- Joins two removable wing panels to an aircraft's pylon and carries the motor mount. Datum: x from the middle, y aft from the leading edge, z up from the wing's flat underside.
- Panel roots: 13 mm from the middle, leaning 2°.
- A 16 mm tube at y 88, z 18.8 and a 4 mm pin at y 25, z 12 run through to both panels and alone set their height and angle.
- Pylon seat: z −6, 53.6 wide, y 13 to 229; M5 threads at y 48 and 134, M3 threads at x ±8.5, y 199 and 219.
- Motor mount: sits at z 15, y 193 to 231, on the same M3 screws.
- Each side: a 16 × 8 floating socket at y 112, z 10, in a 3 mm sponge collar behind a 24 × 16 keeper on two M2 screws 29 mm apart; a 14 × 3 lock tab at y 154, z 6 to 9, entering 11 mm, with a 4 mm screw from above that holds the panel along the span.
- Three 5 mm motor sockets round y 172, through a rubber grommet 17 mm wide and 5 mm thick at z 16.
- Each panel lifts 42 N, 390 mm out from its root; thrust is 22 N at z 71.
- 100 yearly.

In a level pull-up the panels' bending moments balance inside the tube, so the rib mainly carries 84 N of lift to the pylon. That suits a hollow PA12 print, with walls of 2 to 3 mm and solid columns round the bolts, tube and pin.

Printing alone is not accurate enough for the tube and pin, which set both wings. Their bores are reamed to 16.05 and 4.05 mm in one jig, square to the middle plane. Printed at that size, they would leave the reamer nothing to cut, so the model has them at 15 and 3 mm, with mouths to suit the finished size. They are drilled to 15.75 and 3.8 mm in the jig before they are reamed.

Nylon creeps under a tight bolt. The bolt holes are therefore wide enough for aluminium sleeves, 8.3 mm at the M5 bolts and 4.8 mm at the M3, and the sleeves take the preload.

The lock tabs' slots have 0.8 mm of play all round and flared mouths, so the tabs cannot fight the tube and pin. The rib's foot spreads to 53.6 mm under both panels, to match the pylon's seat. The motor sockets stand on floors in stepped bores and cannot be pushed through.

The model, in build123d:

```python
"""Centre rib."""

import math
from build123d import *

GLUE = 0.1  # bond line
PLAY = 0.2  # room round printed and laser-cut pieces
FIT = 0.3  # over the size of what is glued into a printed or laser-cut hole
M2_INSERT = 3
LEAD_IN = 0.5
REAMED = 0.05  # over the size of what is glued into a reamed hole
REAM_STOCK = 1.05  # left in the diameter of a printed bore for drill and reamer
M3_LIMITER, M5_LIMITER = (4.5, 3.2), (8, 5.3)  # metal sleeves that take a screw's preload past the nylon
M5_WASHER = (10, 5.3, 1)
CHORD, WING_Z, DIHEDRAL = 230, 182, 2
RIB_WIDTH = 26
AEROFOIL = [(100, 14), (5, 116), (35, 26), (100, 18), (300, 20)]  # radius and turn, from the flat underside round the nose
LAND = 0.5  # straight between two arcs of the skin
BACK_SLOPE = sum(turn for _, turn in AEROFOIL) - 180
JOINER_Y = 88
JOINER_Z = 18.8
JOINER_D = 16
PIN_Y = 25
PIN_Z = 12
PIN_D = 4
TAB_Y = 154
TAB_Z = 6
TAB_WIDTH = 14
TAB_THICK = 3
TAB_OUT = 11
TAB_HOLE = 6
TAB_PLAY, TAB_FLARE = 0.8, 1  # all round the tab in the centre rib, and the lead-in of its slot
LOCK_D = 4
LOCK_SHOULDER = 10
LOCK_HEAD = (6, 3)
LOCK_PLAY = 0.3
PLUG_Y = 112
PLUG_Z = 10
PLUG_WIDTH = 16
PLUG_HEIGHT = 8
SOCKET_DEPTH = 6
COLLAR_WALL = 3
KEEPER, KEEPER_DEPTH, KEEPER_SCREW, KEEPER_EAR = (24, 16), (0.5, 1.9, 3.4), 14.5, 6.4  # its face, back and ears lie so deep in the rib
RIB_PROUD, RIB_FLOOR, RIB_BACK, RIB_ROUND = 7, -4, (231, 15), 3.5
RIB_WALL, WING_BOLTS, WING_BOLT_SEAT = 2, (48, 134), 19
LOCK_SEAT = TAB_Z + TAB_THICK + LOCK_SHOULDER
SADDLE = (13, 229, 26, 15)
SADDLE_Z = -6
GROMMET_Y, GROMMET_Z, GROMMET_D, GROMMET_THICK, GROMMET_SQUEEZE = 172, 16, 17, 5, 0.4  # keeps the rain from the motor's sockets
BULLET_D = 5
BULLET_CIRCLE = 3.7
BULLET_SOCKET = 14
BULLET_TOP, BULLET_FLOOR, PHASE_D = GROMMET_Z + GROMMET_THICK + 2, 2.5, 3.5  # each socket is glued in a bore of the rib and stands on its floor
FOOT_SPAN = (193, 231)
FOOT_HALF = 12
STRUT_BOLT_X = 8.5
STRUT_BOLTS = (199, 219)
LEFT, RIGHT = 1, -1
TOP = (Align.CENTER, Align.CENTER, Align.MAX)


def sin(a):
    return math.sin(math.radians(a))


def cos(a):
    return math.cos(math.radians(a))


def tan(a):
    return math.tan(math.radians(a))


def polar(r, a):
    return Vector(r * cos(a), r * sin(a))


def block(x, y, z):
    """A box between limits."""
    low = Vector(min(x), min(y), min(z))
    return Solid.make_box(*(Vector(max(x), max(y), max(z)) - low), Plane(low))


def bar(start, way, d, length):
    return Solid.make_cylinder(d / 2, length, Plane(start, z_dir=way))


def mouth(start, way, d):
    """The lead-in of a bore that runs from start along way."""
    return Solid.make_cone(d / 2 + 2 * LEAD_IN, d / 2 - LEAD_IN, 3 * LEAD_IN, Plane(Vector(start) - Vector(way) * LEAD_IN, z_dir=way))


def handed(part, side):
    return part if side == LEFT else mirror(part, Plane.YZ)


def aerofoil_arcs():
    """Centre, radius, starting direction and turn of each arc, with the leading edge at y = 0."""
    point, heading, arcs = Vector(0, 0), 180, []
    for radius, turn in AEROFOIL:
        centre = point + polar(radius, heading - 90)
        arcs.append((centre, radius, heading + 90, turn))
        heading -= turn
        point = centre + polar(radius, heading + 90) + polar(LAND, heading)
    shift = Vector(arcs[1][1] - arcs[1][0].X, 0)
    return [(centre + shift, *rest) for centre, *rest in arcs]


def wing_top(y, inset=0.0):
    """The height of the wing's upper face."""
    for centre, radius, start, turn in aerofoil_arcs()[2:]:
        end = centre + polar(radius - inset, start - turn)
        if y <= end.X:
            return centre.Y + math.sqrt((radius - inset) ** 2 - (y - centre.X) ** 2)
    return end.Y - (y - end.X) * tan(BACK_SLOPE)


def streamline(z, front, back, half, tail):
    """A level, symmetric section with a round nose and a blunt tail."""
    shares = [(k / 6) ** 2 for k in range(7)]
    width = lambda u: (half - 0.3 * tail) * (2.969 * u ** 0.5 - 1.26 * u - 3.516 * u ** 2 + 2.843 * u ** 3 - 1.036 * u ** 4) + tail * u
    flanks = [Edge.make_spline([Vector(side * width(u), front + (back - front) * u, z) for u in shares],
                               [(side * 0.495 * (half - 0.3 * tail), 0, 0), (side * (tail - 2.42 * (half - 0.3 * tail)) / 3, (back - front) / 3, 0)], parameters=list(range(7)), scale=False)
              for side in (LEFT, RIGHT)]
    return Wire([*flanks, Edge.make_line((tail, back, z), (-tail, back, z))])


PANELS = {side: Pos(side * RIB_WIDTH / 2, 0, WING_Z) * Rot(0, -side * DIHEDRAL, 0) for side in (LEFT, RIGHT)}
RIB = Pos(0, 0, WING_Z)
JOINER_AT = (PANELS[LEFT] * Pos(0, JOINER_Y, JOINER_Z)).position
PIN_AT = (PANELS[LEFT] * Pos(0, PIN_Y, PIN_Z)).position
PLUGS = {side: Plane((PANELS[side] * Pos(0, PLUG_Y, PLUG_Z)).position, x_dir=(0, 1, 0), z_dir=(side, 0, 0)).location for side in (LEFT, RIGHT)}
BULLETS = [polar(BULLET_CIRCLE, a) for a in (150, 270, 30)]
STRUT_POSTS = [(side * STRUT_BOLT_X, y) for y in STRUT_BOLTS for side in (LEFT, RIGHT)]


def socket_seat():
    """Under z = 0: the room of a wing socket, its collar and its keeper, and the leads' way through the ledge that backs the socket."""
    _, back, ears = KEEPER_DEPTH
    with BuildPart() as seat:
        with BuildSketch(Plane.XY.offset(1)):
            RectangleRounded(PLUG_WIDTH + 2 * COLLAR_WALL + GLUE, PLUG_HEIGHT + 2 * COLLAR_WALL + GLUE, 1)
        extrude(amount=-1 - SOCKET_DEPTH)
        with BuildSketch(Plane.XY.offset(1)):
            RectangleRounded(KEEPER[0] + 2 * PLAY, KEEPER[1] + 2 * PLAY, 2)
        extrude(amount=-1 - back - GLUE)
        with BuildSketch(Plane.XY.offset(1)):
            SlotCenterToCenter(2 * KEEPER_SCREW, KEEPER_EAR + 2 * PLAY)
        extrude(amount=-1 - ears)
        with Locations((KEEPER_SCREW, 0, -ears), (-KEEPER_SCREW, 0, -ears)):
            Cylinder(M2_INSERT / 2, 3.5, align=TOP)
        Box(PLUG_WIDTH - 3, PLUG_HEIGHT - 3, SOCKET_DEPTH + 2.5, align=TOP)
    return seat.part


def rib_profile(inset=0.0):
    """The centre rib's side view: a round nose, then the wing's back raised by RIB_PROUD."""
    proud, nose = RIB_PROUD - inset, 12
    centre = Vector(nose - RIB_PROUD, RIB_FLOOR + nose)
    with BuildSketch(Plane.YZ) as profile:
        with BuildLine():
            front = CenterArc(centre, nose - inset, 270, -135)
            back = Spline(front @ 1, *[(y, wing_top(y) + proud) for y in (30, 76, 135, 180)], (RIB_BACK[0], RIB_BACK[1] - inset), tangents=(front % 1, (1, 0)))
            Polyline(back @ 1, (RIB_BACK[0], RIB_FLOOR + inset), front @ 0)
        make_face()
    return profile.sketch


def lock_seat():
    """In the left panel's frame: the flared slot of its lock tab, and the room of its lock screw, which holds only along the span."""
    width, high, floor = TAB_WIDTH + 2 * TAB_PLAY, TAB_THICK + 2 * TAB_PLAY, LOCK_SEAT - TAB_PLAY
    with BuildPart() as seat:
        for x, grow in ((0.5, TAB_FLARE + 0.5), (-TAB_FLARE - 0.5, 0), (-TAB_OUT - 0.7, 0)):
            with BuildSketch(Plane.YZ.offset(x)):
                with Locations((TAB_Y, TAB_Z + TAB_THICK / 2)):
                    Rectangle(width + 2 * grow, high + 2 * grow)
        loft(ruled=True)
        for z, d in ((TAB_Z - 2, LOCK_D), (floor, LOCK_HEAD[0])):
            with BuildSketch(Plane.XY.offset(z)):
                with Locations((-TAB_HOLE, TAB_Y)):
                    SlotOverall(d + 2 * TAB_PLAY, d + 2 * LOCK_PLAY, rotation=90)
            extrude(amount=30)
    return seat.part


half, floor, root = RIB_WIDTH / 2, SADDLE_Z, {side: RIB.inverse() * PANELS[side] for side in (LEFT, RIGHT)}
joiner, pin = (0, JOINER_Y, JOINER_AT.Z - WING_Z), (0, PIN_Y, PIN_AT.Z - WING_Z)
plugs, inside = [RIB.inverse() * place for place in PLUGS.values()], half - RIB_WALL - 1.5
locks = {side: handed(lock_seat(), side) for side in (LEFT, RIGHT)}
with BuildPart() as room:
    extrude(rib_profile(RIB_WALL + 1), amount=inside, both=True)
    add(block((-inside, inside), (PIN_Y + 5, FOOT_SPAN[0]), (floor - 1, 2)))
    add([bar(Vector(at) - (half, 0, 0), (1, 0, 0), d, RIB_WIDTH) for at, d in ((joiner, JOINER_D + 4), (pin, PIN_D + 4))], mode=Mode.SUBTRACT)
    add([block((-half, half), (y - 7, y + 7), (floor - 2, 50)) for y in WING_BOLTS], mode=Mode.SUBTRACT)
    add([place * block((-KEEPER_SCREW - 4, KEEPER_SCREW + 4), (-9.4, 9.4), (-SOCKET_DEPTH - 1.7, 0)) for place in plugs], mode=Mode.SUBTRACT)
    add(block((-half, half), (TAB_Y - TAB_WIDTH / 2 - 2.5, TAB_Y + TAB_WIDTH / 2 + 2.5), (TAB_Z - 3.5, 50)), mode=Mode.SUBTRACT)
    add(block((-half, half), (TAB_Y, GROMMET_Y + GROMMET_D / 2 + 2), (BULLET_TOP - BULLET_SOCKET - BULLET_FLOOR, 50)), mode=Mode.SUBTRACT)
    add(block((-half, half), (FOOT_SPAN[0] - 2, CHORD + 5), (floor - 2, 50)), mode=Mode.SUBTRACT)
with BuildPart() as rib:
    extrude(rib_profile(), amount=half - 0.5, both=True)
    fillet([e for e in rib.edges() if abs(e.center().X) > half - 1 and e.center().Y < RIB_BACK[0] - 1], RIB_ROUND)
    add(block((-FOOT_HALF, FOOT_HALF), (FOOT_SPAN[0], RIB_BACK[0]), (1, RIB_BACK[1])))
    add([root[side] * block((0, side * 10), (-20, 250), (-10, 50)) for side in (LEFT, RIGHT)], mode=Mode.SUBTRACT)
    add(block((-half, half), (FOOT_SPAN[0] - PLAY, CHORD + 5), (RIB_BACK[1], 50)), mode=Mode.SUBTRACT)
    add(Solid.extrude(Face(streamline(floor, *SADDLE)), (0, 0, -floor - FIT)))  # its foot runs out under both panels
    add(room.part, mode=Mode.SUBTRACT)
    for at, d in ((joiner, JOINER_D + REAMED), (pin, PIN_D + REAMED)):
        add(bar(Vector(at) - (half, 0, 0), (1, 0, 0), d - REAM_STOCK, RIB_WIDTH), mode=Mode.SUBTRACT)
        add([mouth(Vector(at) + (side * (half - 0.8), 0, 0), (-side, 0, 0), d) for side in (LEFT, RIGHT)], mode=Mode.SUBTRACT)
    for y in WING_BOLTS:
        add([bar((0, y, floor - 1), (0, 0, 1), M5_LIMITER[0] + FIT, 50), bar((0, y, WING_BOLT_SEAT), (0, 0, 1), M5_WASHER[0] + 0.6, 25)], mode=Mode.SUBTRACT)
    add([place * socket_seat() for place in plugs], mode=Mode.SUBTRACT)
    add([root[side] * lock for side, lock in locks.items()], mode=Mode.SUBTRACT)
    add([bar((x, y, floor - 1), (0, 0, 1), M3_LIMITER[0] + FIT, 30) for x, y in STRUT_POSTS], mode=Mode.SUBTRACT)
    add(bar((0, GROMMET_Y, GROMMET_Z), (0, 0, 1), GROMMET_D - GROMMET_SQUEEZE, 20), mode=Mode.SUBTRACT)
    for at in BULLETS:
        top = (at.X, GROMMET_Y + at.Y, BULLET_TOP)
        add([bar(top, (0, 0, -1), BULLET_D + FIT, BULLET_SOCKET), bar(top, (0, 0, -1), PHASE_D + PLAY, BULLET_SOCKET + BULLET_FLOOR + 1)], mode=Mode.SUBTRACT)

result = rib.part
```
